In a servo's gear train, this wheel takes the drive from a small pinion and passes it to the pinion it is fixed on.
- Driving pinion: 14 teeth, module 0.3, 20 degrees, profile shift +0.5, on an axis 9.3 mm away, with teeth from 0.45 mm below the shoulder plane to 2.05 mm above it. Reduction about 3.43:1, with 0.05 mm backlash.
- It is pressed on a hardened, knurled spigot, 4.215 mm across and 2.05 mm long, up against a shoulder.
- Torque at stall: 0.35 N m, in both directions.
- On the side away from the driver, a 6.55 mm shaft turns 10.8 mm from the wheel's axis.
- Another gear turns 0.35 mm below the shoulder plane; a fixed flange lies 2.15 mm above it.
- Greased, -20 to 60 C.
- Quantity: 50,000 a year.

Standard centres settle the teeth: 2 x 9.3 / 0.3 = 62, less 14, leaves 48. A shift of -0.5 balances the pinion's and brings the tip circle down to 14.7 mm, which clears the neighbouring shaft by about 0.17 mm.

At 0.35 N m the teeth carry 0.35 / 0.0072 = 49 N. On a 2 mm face, with a form factor near 3, the root sees about 245 MPa. That is too close to yield for brass, so I use 42CrMo4, turned, hobbed and tempered to 40 HRC. It stays softer than the hardened knurl, which can bite into it.

The bore is 4.2 mm, a light 0.015 mm press. The 2 mm thickness just stays within the spigot's length. Both rims are chamfered by 0.15 mm so that the teeth slide into mesh at assembly.

CAD program (FreeCAD, mm):

```python
"""Third wheel."""

import FreeCAD as App
import Part
from FreeCAD import Vector
from math import acos, cos, pi, radians, sin, tan

PRESSURE_ANGLE = 20
WHEEL_3 = (0.3, 48, -0.5, 0.05)
BREAK = 0.15
STEM_3 = (4.2, 2.05, 4.15)
FACE_3 = 2
ORIGIN = Vector(0, 0, 0)
AXIS = Vector(0, 0, 1)


def tip_d(gear):
    module, teeth, shift = gear[:3]
    return module * (teeth + 2 + 2 * shift)


def cut_teeth(blank, gear, start, end):
    """The gaps between involute teeth, with the first tooth on +x; each flank is drawn as one arc"""
    module, teeth, shift, backlash = gear
    pitch, tip, angle = module * teeth / 2, tip_d(gear) / 2, radians(PRESSURE_ANGLE)
    root, base = tip - 2.25 * module, pitch * cos(angle)
    involute = lambda r: tan(acos(min(base / r, 1))) - acos(min(base / r, 1))
    half_gap = lambda r: (module * (pi / 2 - 2 * shift * tan(angle)) + backlash) / (2 * pitch) + involute(r) - involute(pitch)
    at = lambda r, side: Vector(r * cos(half_gap(r)), side * r * sin(half_gap(r)), start)
    foot, mouth = max(root, base), tip + 0.1 * module
    edges = [Part.makeLine(at(root, -1), at(root, 1))]
    for side in (-1, 1):
        if foot > root:
            edges.append(Part.makeLine(at(root, side), at(foot, side)))
        edges.append(Part.Arc(at(foot, side), at((foot + mouth) / 2, side), at(mouth, side)).toShape())
        edges.append(Part.makeLine(at(mouth, side), Vector(tip + module, 0, start)))
    profile = Part.Face(Part.Wire(Part.sortEdges(edges)[0]))
    gap = profile.extrude(Vector(0, 0, end - start))
    gaps = [gap.rotated(ORIGIN, AXIS, (i + 0.5) * 360 / teeth) for i in range(teeth)]
    return blank.cut(gaps)


def turned(*corners):
    """A round body from its corners, each (diameter, height)."""
    points = [Vector(d / 2, 0, z) for d, z in corners]
    return Part.Face(Part.makePolygon(points + points[:1])).revolve(ORIGIN, AXIS, 360)


def rim(gear, start, end):
    """The corners of a gear blank's rim, chamfered so that the teeth slide into mesh."""
    d = tip_d(gear)
    return [(d - 2 * BREAK, start), (d, start + BREAK), (d, end - BREAK), (d - 2 * BREAK, end)]


def bore(d, start, end, mouth=BREAK):
    """The corners of a bore, from the top down, with a chamfer on each mouth."""
    return [(d + 2 * mouth, end), (d, end - mouth), (d, start + mouth), (d + 2 * mouth, start)]


gear = WHEEL_3
face = FACE_3
bore_d = STEM_3[0]
mouth = BREAK

blank = turned(*rim(gear, 0, face), *bore(bore_d, 0, face, mouth))
# turn the seam of the blank into a gap, so that it splits no tooth
blank.rotate(ORIGIN, AXIS, 180 / gear[1])

result = cut_teeth(blank, gear, 0, face)
Part.show(result)
```
